- Lower deck of a quadcopter's frame. Datum: centre; u to the nose, v left. Arms at 45, 135, 225 and 315° from u; r along an arm, s across it, anticlockwise.
- M3 posts, 5 mm thick, carry an upper deck 25 mm above: u, v = ±25; r, s = (90, -12), (122, -12), (161, ±12). M2 struts: (151, ±12). M3 legs: (140, 0).
- A 1.6 mm board stands on edge on each arm, inner face at s = 13.2, and slides in sideways. Tabs: 5.6 wide at r = 94.5, 7.6 at r = 118.5. A cable tie 3.6 wide at r = 102, round both decks and the heat spreader on the board's outer face, holds it in.
- Battery straps, 10 × 1.2, loop round the deck's edge at u = ±44.2.
- Plugs 11.3 × 3.4 pass at v = ±32.5, through a rubber lining.
- Radio, 315° arm: M2 at (112, 2), (130, 2).
- Keep clear beyond r = 169 for a key.
- Each motor lifts 8 N at r = 180; rotors hover at 82 Hz.
- 1,000 a year.

The deck is one flat cross, because almost every neighbour meets it through a hole, slot or notch. A laser cuts all of them in one pass from 2 mm aluminium 6061-T6, which is then brushed and anodised black.

Stiffness matters more than strength. With the upper deck it forms a deep pair: 8 N at r = 180 puts only 8 × 118 / 27 = 35 N along the plate at r = 62. The arms are 32 mm wide, which leaves 2.4 mm outside the post holes. They end at r = 165, 4 mm short of the key's space, and run into a 104 mm square centre with 25 mm blends.

The square leaves a bar 7.8 mm wide outside each 13 × 2 mm strap slot, and the strap's eye holds on to it. The board notches are open to the side. Their floors end in 1.6 mm radii that start 0.2 mm beyond each tab, so the board is located along the arm. The lead slots are 32 × 6 mm.

CAD program (build123d, mm):

```python
"""Lower plate."""

import math
from build123d import *

ARM_ANGLES = (45, 135, 225, 315)  # anticlockwise from the nose
PLATE_T = 2
ARM_W = 32
CENTRE_W = 104
ROOT_BLEND = 25
LOWER_END = 165
LOWER_CORNER = 4
M3_CLEAR = 3.2
M2_CLEAR = 2.2
POST_S = 12
TIP_POSTS = [(161, POST_S), (161, -POST_S)]
BAY_POSTS = [(90, -POST_S), (122, -POST_S)]
STRUTS = [(151, POST_S), (151, -POST_S)]
STACK_PITCH = 50  # square of the centre posts, which carry the boards in the centre
STACK = [(a * STACK_PITCH / 2, b * STACK_PITCH / 2) for a, b in ((1, 1), (-1, 1), (-1, -1), (1, -1))]
ROOT_WINDOW = (66, 22, 10)  # r, length, width
LEAD_SLOT = (32.5, 32, 6)  # v, length, width, for the signal leads
LEG_R = 140
BOARD_T = 1.6
ESC_R = 107.5
ESC_L = 47
ESC_TABS = [(-13, 6), (11, 8)]  # place and width; they lie in open notches of both plates
NOTCH_CORNER = 1.6
NOTCH_LIP = 1
SPREADER = (19, 21, 1.5)
PAD_T = 0.5
SPREADER_PROUD = 0.8  # past the plates, so that the tie presses the board into its notches
ESC_S = ARM_W / 2 + SPREADER_PROUD - SPREADER[2] - PAD_T  # back of the board
BATTERY = (90, 43, 22)  # the bay leaves it 2 above and 1.5 across, for its tolerance and for swelling
STRAP_T = 1.2
STRAP_WRAP = 2  # how far the battery's ends stand out into the straps, which clamp it between them
STRAP_BAR = BATTERY[0] / 2 + STRAP_T - STRAP_WRAP  # u at which the straps bear in their slots
STRAP_SLOT = (13, 2)  # length and width
RADIO_AT = (121, 9.5)
RADIO_HOLES = [(RADIO_AT[0] + a * 9, 2) for a in (1, -1)]


def turned(points, angle):
    """Points of a plan, turned about the origin."""
    c, s = math.cos(math.radians(angle)), math.sin(math.radians(angle))
    return [(x * c - y * s, x * s + y * c) for x, y in points]


def on_arms(points):
    """Points of one arm, repeated on all four, in centre sizes."""
    return [p for angle in ARM_ANGLES for p in turned(points, angle)]


def cross_outline(arm):
    """Four arms, notched for their speed controllers and blended into the square centre."""
    with BuildSketch(mode=Mode.PRIVATE) as notched:
        add(arm)
        for x, width in ESC_TABS:
            with Locations((ESC_R + x, ESC_S - BOARD_T)):
                RectangleRounded(width + 2 * NOTCH_CORNER, ARM_W, NOTCH_CORNER, align=(Align.CENTER, Align.MIN), mode=Mode.SUBTRACT)
        fillet(notched.vertices().filter_by(lambda v: abs(v.X - ESC_R) < ESC_L / 2 and v.Y > ARM_W / 2 - 0.01), NOTCH_LIP)
    with BuildSketch(mode=Mode.PRIVATE) as cross:
        Rectangle(CENTRE_W, CENTRE_W)
        with PolarLocations(0, 4, ARM_ANGLES[0]):
            add(notched.sketch)
        fillet(cross.vertices().filter_by(lambda v: math.hypot(v.X, v.Y) < 0.75 * CENTRE_W), ROOT_BLEND)
    return cross.sketch


def shared_openings():
    """Windows and slots that both plates have."""
    with BuildSketch(mode=Mode.PRIVATE) as openings:
        with PolarLocations(0, 4, ARM_ANGLES[0]):
            with Locations((ROOT_WINDOW[0], 0)):
                SlotOverall(*ROOT_WINDOW[1:])
        with Locations((0, LEAD_SLOT[0]), (0, -LEAD_SLOT[0])):
            SlotOverall(*LEAD_SLOT[1:])
        with PolarLocations(STRAP_BAR - STRAP_SLOT[1] / 2, 2):
            SlotOverall(*STRAP_SLOT, rotation=90)
    return openings.sketch


POST_PLACES = on_arms(TIP_POSTS) + on_arms(BAY_POSTS) + STACK
LEG_PLACES = on_arms([(LEG_R, 0)])

with BuildSketch() as arm:
    Rectangle(LOWER_END, ARM_W, align=(Align.MIN, Align.CENTER))
    fillet(arm.vertices().group_by(Axis.X)[-1], LOWER_CORNER)
with BuildPart() as plate:
    extrude(cross_outline(arm.sketch), amount=PLATE_T, dir=(0, 0, 1))
    extrude(shared_openings(), amount=PLATE_T, mode=Mode.SUBTRACT)
    with Locations(*POST_PLACES, *LEG_PLACES):
        Hole(M3_CLEAR / 2)
    with Locations(*on_arms(STRUTS), *turned(RADIO_HOLES, ARM_ANGLES[3])):
        Hole(M2_CLEAR / 2)

result = plate.part
```
